Outer cover for the turning head of a tabletop camera. Datum: table z = 0, turning axis x = y = 0, front at -x, in mm.

- Fixed base below: ends at z = 29.8, radius 27.0. Inside, a fixed lip of radius 25.35 rises to z = 30.9, and a fixed stop, at most 22.5 from the axis, rises to z = 33.8. The cover turns over all three without touching.
- Turntable: three arms, 5 wide, at 0° and ±115°, radius 24.45, tops at z = 35.5. They carry and centre the cover.
- Frame: screw bosses facing outward at x = ±7, z = 46.5, ending at y = ±19.37. Higher up, within 4 of x = 0, a screw head (to y = 20.6) and a cable clamp (to y = -20.3) stand out further. The cover is lowered past both.
- Face frame: glued in at front and top; 28 wide from z = 35.4 up, 34 wide on top, ending at x = 18.9.
- Side panels: 1 thick, flush, x -17.7 to 17.5, z 42.7 to 72.4. They hide the screws.
- Inside: a lens ball of radius 20.3 at z = 57.3. When the lens looks level ahead, its front lies at x = -19.1.

A hand may press down with 50 N at x = 16 or push sideways with 30 N at z = 75. Moulds may have three side slides. Yearly number: 60,000.

This is a visible, handled skin made 60,000 times, so it is moulded in PC-ABS, with a wall of about 2.1 mm. The inside is round while the flanks run on almost straight to the face, so solid posts between the face opening and the panels would be up to 4.5 thick and would sink on the visible flanks. Two lifters in the core hollow them from inside, from z = 44 up, to a wall of about 2.2, and draw back toward the turning axis.

But for these hollows the inside narrows upward, so one core leaves through the bottom. For that, the fill behind the face starts at x = -18.7, z = 41. If it started at x = -19.1, z = 39.5, the wall behind the mouth's lower corners would stand 0.2 in the core's way. The face and the two flanks take the three slides that are allowed.

The cover is lowered on with the lens looking level ahead. The chin then only just passes the lens, so the cover is held 0.3 forward until it is by.

A bore of 24.5 radius fits the arms with 0.05 of play, and a step above it rests on their tops, so a downward press goes straight into the turntable. The foot ends at z = 30.4, 0.6 above the base. It clears the fixed lip by 0.3 at the side and 0.5 above, and the overlap makes dust turn a corner.

Screw lugs 1.2 thick lie at y = ±19.4, against the frame's bosses, inside openings that the panels cover. The panels' recesses are 1.05 deep, for 1 mm of panel and its tape. The face frame gets a rebate 1.2 deep, with a ledge to glue on.

The part in FreeCAD (millimetres):

```python
"""Head shell, the outer cover. The bezel is the face frame; the deck is the fixed part with the lip and the stop."""

import math
import FreeCAD as App
import Part
from FreeCAD import Vector

DRAFT = 1  # degrees, on plastic bosses and ribs
BIG_CLEAR = 1.9
HEAD_FOOT = 30.4
HEAD_ROWS = ((HEAD_FOOT, 26.85, 0), (35, 26.15, 6), (40, 25.5, 26), (45, 25.05, 50), (50, 24.65, 60), (55, 24.25, 64), (60, 23.8, 66), (65, 23.1, 67), (70, 22.05, 67), (75, 20.45, 67), (80, 18.3, 67))
FACE = ((-27.9, 29.9), (-26.4, 32.3), (-24.1, 35.3), (-22, 37.8), (-21, 41), (-21.5, 44.6), (-22.8, 48.8), (-23.9, 53), (-24.3, 57.3), (-23.9, 61.3), (-22.8, 65.4), (-20.9, 69.1), (-18.3, 72.5),
        (-15, 75.1), (-11.3, 76.8), (-7.4, 77.8), (-3.6, 78.3), (0, 78.5), (4, 78.2), (8, 77.9), (12, 77.8), (16, 77.5), (20, 76.8), (26, 75.7))
HEAD_WALL, RIM_ROUND = 2.1, 0.9
POST_WALL, POST_FOOT = 2.2, 44  # the posts beside the mouth are hollowed to this wall, from this height up; a little over HEAD_WALL, so that the hollows run out into the round wall
MOUTH_HALF, MOUTH_FOOT, MOUTH_RISE = 14, 35.4, 13.6  # the bezel's outline from the front: half width, lowest point, height of its round end
BROW_HALF, BROW_BACK, BROW_FRONT = 17, 18.9, -20  # from above: half width, rear end, where it has narrowed to the mouth
BROW_FROM_Z = 62
REBATE, LEDGE, CHIN_LEDGE = 1.2, 1, 1.5  # the bezel's seat, which is so many times wider at the chin
PANEL = ((-17.7, 42.7, 12.2), (17.5, 42.7, 3.2), (15, 71.3, 4.8), (1.5, 72.4, 60), (-17.7, 71.6, 13.2))  # corners (x, z, radius)
PANEL_T, TAPE_T, PANEL_LEDGE = 1, 0.05, 1.4
LUG_Y, LUG_T, LUG_W, LUG_SCREW_X, LUG_SCREW_Z = 19.4, 1.2, 20, 7, 46.5  # the shell's screw lugs behind the panels
LUG_GAP = 9  # between two lugs, where the frame's cable clamp and screw head pass
PILOT_R, LIP_GAP = 24.5, (0.3, 0.5)  # the bore that centres the shell on the turntable; radial and upward gap to the deck's lip
DECK_LIP_R = 25.35
DECK_LIP_TOP = 30.9
PAN_MOTOR = dict(r=15, ring=3, stator=2.4, rotor=1.2, boss=11.5, screws=10.1, bore=17, shaft=21, flats=20)
DAMPER_SQUEEZED = 0.7
STATOR_Z = 30
ROTOR_Z = STATOR_Z + PAN_MOTOR["stator"]
TABLE_Z = ROTOR_Z + PAN_MOTOR["rotor"] + DAMPER_SQUEEZED
TABLE_TOP = TABLE_Z + 1.2
STOP_R = 22
STOP_DEPTH = 1.6
STOP_SPAN = (33, 33.8)


def slope(degrees):
    return math.tan(math.radians(degrees))


def polar(radius, degrees):
    return radius * math.cos(math.radians(degrees)), radius * math.sin(math.radians(degrees))


def spline(points, **options):
    curve = Part.BSplineCurve()
    curve.interpolate(Points=points, **options)
    return curve


def prism(points, direction):
    """A polygon, extruded."""
    return Part.Face(Part.makePolygon(points + points[:1])).extrude(direction)


def outline(y, inset=0.0):
    """The panel's outline at y, a polygon whose corners are rounded."""
    points = [Vector(x, y, z) for x, z, _ in PANEL]
    arcs = []
    for i, (_, _, radius) in enumerate(PANEL):
        corner = points[i]
        before = (points[i - 1] - corner).normalize()
        after = (points[(i + 1) % len(points)] - corner).normalize()
        middle = (before + after).normalize()
        half = before.getAngle(after) / 2
        reach = radius / math.tan(half)
        centre = corner + middle * (radius / math.sin(half))
        spokes = (corner + before * reach - centre, middle * -radius, corner + after * reach - centre)
        arcs.append(Part.Arc(*[centre + spoke * ((radius - inset) / radius) for spoke in spokes]))
    edges = []
    for arc, following in zip(arcs, arcs[1:] + arcs[:1]):
        edges += [arc.toShape(), Part.makeLine(arc.EndPoint, following.StartPoint)]
    return Part.Wire(edges)


def head_section(z, radius, flare):
    """A circle at the back; ahead of the flare angle the flanks run on almost straight."""
    points = []
    for angle in range(-180, 180, 10):
        swing = math.radians(max(flare - max(abs(angle), 10), 0))
        x, y = polar(radius * (1 + 0.55 * swing**2), angle)
        points.append(Vector(-x, y, z))
    curve = spline(points, PeriodicFlag=True, Parameters=[float(k) for k in range(len(points) + 1)])
    return Part.Wire([curve.toShape()])


def flanks(depth=0.0):
    """The head before its face is cut, or the body that lies a depth under its skin."""
    return Part.makeLoft([head_section(z, radius - depth, flare) for z, radius, flare in HEAD_ROWS], True, False, False, 8)


def face_line():
    """Points along the face in side view, each with its outward normal."""
    line = spline([Vector(x, 0, z) for x, z in FACE])
    length = line.length()
    spots = []
    for k in range(45):
        point, along = line.getD1(line.parameterAtDistance(length * k / 44, line.FirstParameter))
        spots.append((point, Vector(-along.z, 0, along.x).normalize()))
    return spots


def face_body(depth=0.0):
    """All that lies more than a depth behind the face."""
    points = [p - n * depth + Vector(0, -40, 0) for p, n in face_line()]
    first, last = points[0], points[-1]
    curve = spline(points, Parameters=[float(k) for k in range(len(points))])
    corners = [last, Vector(40, -40, last.z), Vector(40, -40, 20), Vector(first.x, -40, 20), first]
    side = Part.Wire([curve.toShape()] + Part.makePolygon(corners).Edges)
    return Part.Face(side).extrude(Vector(0, 80, 0))


def brow_half(x):
    """Half the bezel's width at x, seen from above, ahead of the pan axis."""
    return MOUTH_HALF + (BROW_HALF - MOUTH_HALF) * (1 + math.cos(math.pi * min(x / BROW_FRONT, 1))) / 2


def brow_outline(z, inset):
    half = MOUTH_HALF - inset
    front = Part.makePolygon([Vector(BROW_FRONT, half, z), Vector(-34, half, z), Vector(-34, -half, z), Vector(BROW_FRONT, -half, z)])
    right, left = [
        spline([Vector(BROW_FRONT * k / 4, side * (brow_half(BROW_FRONT * k / 4) - inset), z) for k in range(4, -1, -1)],
               InitialTangent=Vector(1, 0, 0), FinalTangent=Vector(1, 0, 0)).toShape()
        for side in (-1, 1)
    ]
    ellipse = Part.Ellipse(Vector(BROW_BACK - inset, 0, z), Vector(0, BROW_HALF - inset, z), Vector(0, 0, z))
    back = Part.ArcOfEllipse(ellipse, -math.pi / 2, math.pi / 2).toShape()
    return Part.Wire(front.Edges + [right, back, left])


def mouth_outline(x, inset):
    half, middle = MOUTH_HALF - inset, MOUTH_FOOT + MOUTH_RISE
    ellipse = Part.Ellipse(Vector(x, half, middle), Vector(x, 0, middle + MOUTH_RISE - CHIN_LEDGE * inset), Vector(x, 0, middle))
    chin = Part.ArcOfEllipse(ellipse, math.pi, 2 * math.pi).toShape()
    sides = Part.makePolygon([Vector(x, half, middle), Vector(x, half, BROW_FROM_Z), Vector(x, -half, BROW_FROM_Z), Vector(x, -half, middle)])
    return Part.Wire([chin] + sides.Edges)


def bezel_outline(inset=0.0):
    """The room that the bezel takes, from the front and from above."""
    mouth = Part.Face(mouth_outline(-34, inset)).extrude(Vector(24, 0, 0))
    brow = Part.Face(brow_outline(BROW_FROM_Z, inset)).extrude(Vector(0, 0, 28))
    return mouth.fuse(brow).removeSplitter()


def head_room():
    """The inside of the head shell, which narrows upward, but for the hollows in the posts."""
    rows = [(radius - HEAD_WALL, z) for z, radius, _ in HEAD_ROWS[2:]]
    lip_r, lip_top = DECK_LIP_R + LIP_GAP[0], DECK_LIP_TOP + LIP_GAP[1]
    shoulder, shelf = TABLE_TOP, PANEL[0][1] + 0.2

    # flats carry the screw lugs
    flat = prism([Vector(-30, LUG_Y + (LUG_SCREW_Z - z) * slope(0.6), z) for z in (80, shelf)] + [Vector(-30, 30, shelf), Vector(-30, 30, 80)], Vector(60, 0, 0))
    low, high = LUG_GAP / 2, LUG_GAP / 2 - 40 * slope(0.6)
    foot = PANEL[0][1]
    gap = prism([Vector(-low, -35, foot), Vector(low, -35, foot), Vector(high, -35, foot + 40), Vector(-high, -35, foot + 40)], Vector(0, 70, 0))
    flats = flat.fuse(flat.mirror(Vector(0, 0, 0), Vector(0, 1, 0))).cut(gap)

    wall = spline([Vector(-r, 0, z) for r, z in [(PILOT_R - 0.6, shoulder)] + rows])
    corners = [rows[-1], (0, rows[-1][1]), (0, HEAD_FOOT - 1), (lip_r + 0.05, HEAD_FOOT - 1), (lip_r, lip_top), (PILOT_R + 0.3, lip_top),
               (PILOT_R + 0.02, TABLE_Z - 0.4), (PILOT_R, shoulder), (PILOT_R - 0.6, shoulder)]
    profile = Part.Wire([wall.toShape()] + Part.makePolygon([Vector(-r, 0, z) for r, z in corners]).Edges)
    room = Part.Face(profile).revolve(Vector(0, 0, 0), Vector(0, 0, 1), 360)

    # behind the hollow of the face, from its deepest point up, so that the core comes free
    room = room.cut(prism([Vector(x, -30, z) for x, z in ((-30, 41), (-18.7, 41), (-18.4, 80), (-30, 80))], Vector(0, 60, 0)))

    # hollows in the posts, formed by two lifters
    room = room.fuse(flanks(POST_WALL).common(Part.makeBox(26, 54, 34, Vector(-26, -27, POST_FOOT))))

    room = room.cut(Part.makeBox(54, 54, 52, Vector(-27, -27, lip_top)).cut(face_body(REBATE + 1)))
    room = room.cut(flats)

    # the chin passes over the deck's stop
    stop_r, stop_h = STOP_R + STOP_DEPTH / 2 + 0.1, STOP_SPAN[1] + 0.7 - lip_top
    room = room.fuse(Part.makeCone(stop_r, stop_r - stop_h * slope(DRAFT), stop_h, Vector(0, 0, lip_top)))
    return room.removeSplitter()


def panel_layer(depth):
    """What lies within the left panel's outline and less than the depth under the skin."""
    return Part.Face(outline(-12)).extrude(Vector(0, -18, 0)).cut(flanks(depth))


# behind the panel
window_inset = PANEL_LEDGE + 0.15
side_window = Part.makeLoft([outline(-13.5, window_inset), outline(-27.5, window_inset - 14 * slope(0.8))], True, True)
lug_top = LUG_SCREW_Z + 2.2
lug_face = -LUG_Y - LUG_T
grow = 8 * slope(DRAFT)
side_window = side_window.cut(Part.makeWedge(
    -LUG_W / 2, lug_face, lug_top - 10, lug_top - 10 - grow, -LUG_W / 2 - grow,
    LUG_W / 2, lug_face + 8, lug_top, lug_top + grow, LUG_W / 2 + grow))
for x in (-LUG_SCREW_X, LUG_SCREW_X):
    side_window = side_window.fuse(Part.makeCylinder(BIG_CLEAR / 2, 3, Vector(x, lug_face, LUG_SCREW_Z), Vector(0, 1, 0)))

shell = flanks().common(face_body())
rim = [e for f in shell.Faces if isinstance(f.Surface, Part.SurfaceOfExtrusion) for e in f.Edges]
shell = shell.makeFillet(RIM_ROUND, rim)

# rebate for the bezel
shell = shell.cut(bezel_outline().cut(face_body(REBATE)))
shell = shell.cut(head_room())
shell = shell.cut(Part.makeLoft([mouth_outline(-34, LEDGE), mouth_outline(-10, LEDGE + 0.35)], True, True))
shell = shell.cut(Part.makeLoft([brow_outline(BROW_FROM_Z, LEDGE), brow_outline(BROW_FROM_Z + 28, LEDGE - 0.35)], True, True))
for tool in (panel_layer(PANEL_T + TAPE_T), side_window):
    shell = shell.cut(tool).cut(tool.mirror(Vector(0, 0, 0), Vector(0, 1, 0)))

panel_foot = PANEL[0][1] - 0.1
ledges = [f for f in shell.Faces if isinstance(f.Surface, Part.BSplineSurface) and len(f.Wires) == 2
          and abs(f.CenterOfMass.y) > 15 and min(v.Z for v in f.Vertexes) > panel_foot]
ledge_edges = [e for f in ledges for w in f.Wires if not w.isSame(f.OuterWire) for e in w.Edges]
result = shell.makeChamfer(0.25, ledge_edges)
Part.show(result)
```
